Fingers push on both sides of a chuck key with about 130 N each, and this cross handle must turn that into 8 N·m. It passes through a reamed 6 mm hole in the key's 10 mm round shank, centred on the shank's axis, and must stay there without working loose in an oily toolbox; 100,000 are needed a year.

Two forces of 130 N need to be 62 mm apart to give 8 N·m. A finger's middle sits about 9 mm in from each end, so the handle is 80 mm long. At the shank's face each side bends with 130 × 26 = 3,380 N·mm. On a 5.9 mm round that is 3,380 / 20.2 = 167 MPa, which C45 wire carries.

The wire is cut to length, and its ends are chamfered 0.5 mm in the header so they lead into the hole and don't cut fingers. The 5.9 mm ends pass freely through the 6 mm hole.

The middle 9 mm is raised to 6.1 mm by a rolled knurl and grips when pressed in. It stops 0.5 mm short of the shank's full width at each end. At the hole's sides the round shank curves back to √(5² − 3²) = 4 mm from its axis, so about 0.5 mm of knurl shows there. The 8 mm between still grips all round, and no extra fastener is needed.

The part in FreeCAD (millimetres):

```python
"""Key handle."""

import FreeCAD as App
import Part
from FreeCAD import Vector

LEAD_IN = 0.5
SHANK_D = 10
HANDLE_D, HANDLE_L, KNURL_D = 5.9, 80, 6.1
HANDLE = [(0, HANDLE_L / 2), (HANDLE_D / 2 - LEAD_IN, HANDLE_L / 2), (HANDLE_D / 2, HANDLE_L / 2 - LEAD_IN), (HANDLE_D / 2, SHANK_D / 2), (KNURL_D / 2, SHANK_D / 2 - LEAD_IN)]

points = [Vector(r, 0, z) for r, z in HANDLE + [(r, -z) for r, z in reversed(HANDLE)]]
profile = Part.Face(Part.makePolygon(points + points[:1]))
handle = profile.revolve(Vector(0, 0, 0), Vector(0, 0, 1), 360)

result = handle
Part.show(result)
```
